At each end of a cutting table's cross beam, something must hold a rubber buffer that stops the torch carriage. The buffer is 20 mm in diameter and 25 long, with an M6 × 18 stud. Taking the middle of the beam's top face as zero, x along the beam and y across it, the buffer's free end must stand at x = 815 mm. The carriage's stop bar arrives at y = 1 to 13, between 5 and 30 above the face. A guide rail ends at x = 820 and the 70 mm wide aluminium beam at x = 880. It can be tapped M5 at y = -9 and -26. A runaway carriage hits with about 1.1 kN. 200 pieces a year.

The buffer's free end at 815 and its 25 mm length put the block's face at x = 840. A 20 mm wide block then fills 840 to 860, clear of both the rail's end and the beam's end, and gives the M6 × 18 stud a full-length thread through it.

The buffer has to meet the bar near y = 9, but the screws are at -9 and -26. So the block is 53 mm long, with the buffer's thread 10 mm from one end and the two M5 countersunk holes 18 and 35 mm from that thread. It is 25 mm high with the thread at half height, 12.5 mm, which keeps the lever on the screws short.

The blow comes beside the screws: 1,100 N × 26.5 mm is 29 N m of twist on two screws 17 mm apart. I use steel flat, sawn, jig drilled and blackened.

The model, in CadQuery:

```python
"""Buffer block.

The origin lies on the beam's top face under the middle of the buffer's thread, at the brief's x = 850, y = 9.
Here x and y run against the brief's: +x toward the buffer, +y toward the screws.
"""

import cadquery as cq

CLEAR = {3: 3.4, 4: 4.5, 5: 5.5, 6: 6.6, 8: 9, 10: 11}
SUNK_HEAD = 2.24  # ISO 10642: head over thread diameter
STOP_W = 20
BUFFER_T, BUFFER_L, BUFFER_END, BUFFER_SCREWS = 25, 53, 10, (18, 35)
BUFFER_THREAD = 6

length = BUFFER_L
end = BUFFER_END
t = BUFFER_T

block = (
    cq.Workplane("XY")
    .box(STOP_W, length, t, centered=(True, True, False))
    .translate((0, length / 2 - end, 0))
)

# Clearance holes for ISO 10642 heads.
block = (
    block.copyWorkplane(cq.Workplane("XY", origin=(0, 0, t)))
    .pushPoints([(0, y) for y in BUFFER_SCREWS])
    .cskHole(CLEAR[5], SUNK_HEAD * 5, 90)
)

# The buffer's thread, right through the block
block = (
    block.copyWorkplane(cq.Workplane("YZ", origin=(STOP_W / 2, 0, 0)))
    .pushPoints([(0, t / 2)])
    .hole(BUFFER_THREAD)
)

result = block
```
